This cover closes the underside of a ceiling carriage from which a medical C-arm hangs and turns. The datum is the turning axis at the bridge's underside: x along the carriage's travel, y across it, z up.

- It hangs from four M5 posts at (±290, ±400), whose ends lie at z = 2.
- A bearing, a gearmotor's neck and stop posts pass down through it, within 275 mm of the axis.
- The carriage plate above spans x ±330 and z 32 to 56. Its edges should be hidden from the side.
- Side plates hang at |y| 437 to 457, down to z = 22.
- Free room: |x| up to 350 mm, because the carriage travels 450 mm each way in an opening of ±800; |y| up to 485 mm. Nothing below z = -5.
- It carries only its own weight. It is seen from below and wiped with disinfectant.
- 100 a year.

The cover carries nothing, so 2 mm aluminium sheet (5052-H32), laser-cut and bent, is enough. It weighs about 2.7 kg, which one fitter can hold overhead. At 100 a year it needs no tool of its own.

The floor of the tray lies at z = 0 to 2, straight on the posts, with four 5.5 mm holes. A round opening of 560 mm leaves 5 mm beside the gearmotor's neck, the part that reaches farthest out.

Two flanges at x = ±338 rise 58 mm, 2 mm past the carriage plate's top, and stand 6 mm clear of its edge. They hide the edge's full height of 24 mm. Flanges of 45 mm would leave its top 11 mm in sight from the side, and save only 0.1 kg. They are 870 mm long, so they end 2 mm short of the side plates. Between the flanges the floor runs on under those plates to y = ±482, which closes the gap to the bridge down to 3 mm. At x = ±338 the cover still has 12 mm to the opening at the end of travel.

The part in build123d (millimetres):

```python
"""Carriage cover."""

from collections import namedtuple
from build123d import *

DOWN = (0, 0, -1)
SIDES = (-1, 1)


def square(width, height=None, at=(0, 0)):
    return [(at[0] + i * width / 2, at[1] + j * (height or width) / 2) for i in SIDES for j in SIDES]


def at_z(z, spots):
    return [(x, y, z) for x, y in spots]


Thread = namedtuple("Thread", "pitch clear head sink")
M = {2: Thread(0.4, 2.4, 3.8, 4.5), 3: Thread(0.5, 3.4, 5.5, 6.5), 4: Thread(0.7, 4.5, 7, 8), 5: Thread(0.8, 5.5, 8.5, 10),
     6: Thread(1, 6.6, 10, 11), 8: Thread(1.25, 9, 13, 15), 10: Thread(1.5, 11, 16, 18), 12: Thread(1.75, 13.5, 18, 20)}
Roller = namedtuple("Roller", "d width face stud pitch length plain collar collar_l throw")
GUIDE = Roller(26, 12, 0.6, 10, 1, 23, 11, 13, 10, 0.5)
PLATE = 20  # every plate that carries rollers
PLATE_U = -GUIDE.d / 2  # mid-plane of a roller plate
BEAM_IN = 460
OPENING = (800, 487)
SHEET = 2
CHEEK_Y = BEAM_IN + PLATE_U
CARRIAGE = (660, 2 * CHEEK_Y - PLATE)
CARRIAGE_COVER_X, CARRIAGE_COVER_H, CARRIAGE_COVER_HOLE, CARRIAGE_POSTS = 338, 58, 560, square(580, 800)  # the flanges end 2 past the carriage plate's top
BELOW = (Align.CENTER, Align.CENTER, Align.MAX)


def facing(point, out, across=None):
    return Location(Plane(point, x_dir=across, z_dir=out))


def outline(*corners):
    """A face through corners (x, y, corner radius, radius of the arc on to the next corner); the radii may be left off."""
    with BuildSketch(mode=Mode.PRIVATE) as sketch:
        with BuildLine():
            for a, b in zip(corners, corners[1:] + corners[:1]):
                if len(a) > 3:
                    RadiusArc(a[:2], b[:2], a[3])
                else:
                    Line(a[:2], b[:2])
        make_face()
        for corner in corners:
            if len(corner) > 2 and corner[2]:
                fillet(sketch.vertices().sort_by_distance((*corner[:2], 0))[0], corner[2])
    return sketch.face()


def panel(x0, x1, y0, y1, radius=0):
    return outline((x0, y0, radius), (x1, y0, radius), (x1, y1, radius), (x0, y1, radius))


def centred(width, height, radius=0, at=(0, 0)):
    return panel(at[0] - width / 2, at[0] + width / 2, at[1] - height / 2, at[1] + height / 2, radius)


def bend_radius(thickness):
    return 1.5 * thickness


def folded(path, thickness):
    """The section of a sheet with square bends that lies left of path."""
    ways = [(Vector(b) - Vector(a)).normalized() for a, b in zip(path, path[1:])]
    lefts = [Vector(-way.Y, way.X) * thickness for way in ways]
    shifts = [lefts[0], *(a + b for a, b in zip(lefts, lefts[1:])), lefts[-1]]
    turns = [None, *(a.cross(b).Z > 0 for a, b in zip(ways, ways[1:])), None]
    radius = lambda left, outside: 0 if left is None else bend_radius(thickness) + thickness * (left == outside)
    return outline(*[(*p, radius(left, True)) for p, left in zip(path, turns)],
                   *[(p[0] + s.X, p[1] + s.Y, radius(left, False)) for p, s, left in zip(path, shifts, turns)][::-1])


def holes(points, out, diameter, depth):
    with Locations(*[facing(point, out) for point in points]):
        Cylinder(diameter / 2, depth, align=BELOW, mode=Mode.SUBTRACT)


def clear_holes(points, out, size, depth, sunk=0):
    holes(points, out, M[size].clear, depth)
    if sunk:
        holes(points, out, M[size].sink, sunk)


CARRIAGE_PATH = [(-CARRIAGE_COVER_X, CARRIAGE_COVER_H), (-CARRIAGE_COVER_X, 0), (CARRIAGE_COVER_X, 0), (CARRIAGE_COVER_X, CARRIAGE_COVER_H)]

with BuildPart() as cover:
    extrude(Plane.XZ * folded(CARRIAGE_PATH, SHEET), CARRIAGE[1] / 2 - 2, both=True)
    extrude(centred(2 * (CARRIAGE_COVER_X - SHEET - bend_radius(SHEET) - 1), 2 * OPENING[1] - 10, 5), SHEET)
    holes([(0, 0, 0)], DOWN, CARRIAGE_COVER_HOLE, SHEET)
    clear_holes(at_z(0, CARRIAGE_POSTS), DOWN, 5, SHEET)

result = cover.part
```
